On each side of a delivery robot's chassis a block must hold the end of the rear cross axle, and a stop plate that ends the suspension's travel. The axle is 21.95 mm across and leaves the chassis wall squarely; from its axis, M8 screws come through the 2.5 mm wall 31 mm ahead and behind, at 17 mm above and 2 mm below, while the stop plate lies 35 mm outside the wall on M8 screws in the lower pair of positions. Blows put 4 kN upward on the axle, or 4.3 kN on the stop plate 111 mm to one side; there is room from 18 mm below the axis to 45 mm above, salted water gets in, and 300 blocks a year are needed.

The block is a spacer and a bearing seat in one, so it fills the whole 35 mm between wall and stop plate. I mill it from 6061 bar: a steel block would weigh nearly three times as much, and the number doesn't pay for a casting tool. Paint protects it from salt.

The 22 mm bore is reamed and leaves 0.05 mm for retaining compound, so the axle can be centred in the chassis before it sets. The outline, 80 × 42 mm, sits high on the axle: 16 mm of metal above the bore, where the blows push, and 4 mm below.

Four M8 threads go right through. The lower two take a chassis screw from inside and a stop-plate screw from outside. A blow on the stop plate turns it about the axle, with 4.3 kN × 111 / 62 = 7.7 kN across each of those screws. Adding half the direct load makes nearly 10 kN on the worse one, or about 100 MPa on 12 mm of thread.

CAD program (CadQuery, mm):

```python
"""Bogie block."""

import cadquery as cq

SIDES = (1, -1)
CHANNEL_HALF = 154
CROSS_SEAT_D = 22
BLOCK_W, BLOCK_Y, BLOCK_BOLTS = 80, (-15, 27), [(s * 31, v) for s in SIDES for v in (17, -2)]
BEAM_X = 189

length = BEAM_X - CHANNEL_HALF

block = (
    cq.Workplane("XY", origin=(0, BLOCK_Y[0], 0))
    .box(BLOCK_W, BLOCK_Y[1] - BLOCK_Y[0], length, centered=(True, False, False))
    .edges("|Z")
    .fillet(4)
    .faces(">Z")
    .workplane(origin=(0, 0, 0))
    .hole(CROSS_SEAT_D)
    .pushPoints(BLOCK_BOLTS)
    .hole(8)
)

result = block
```
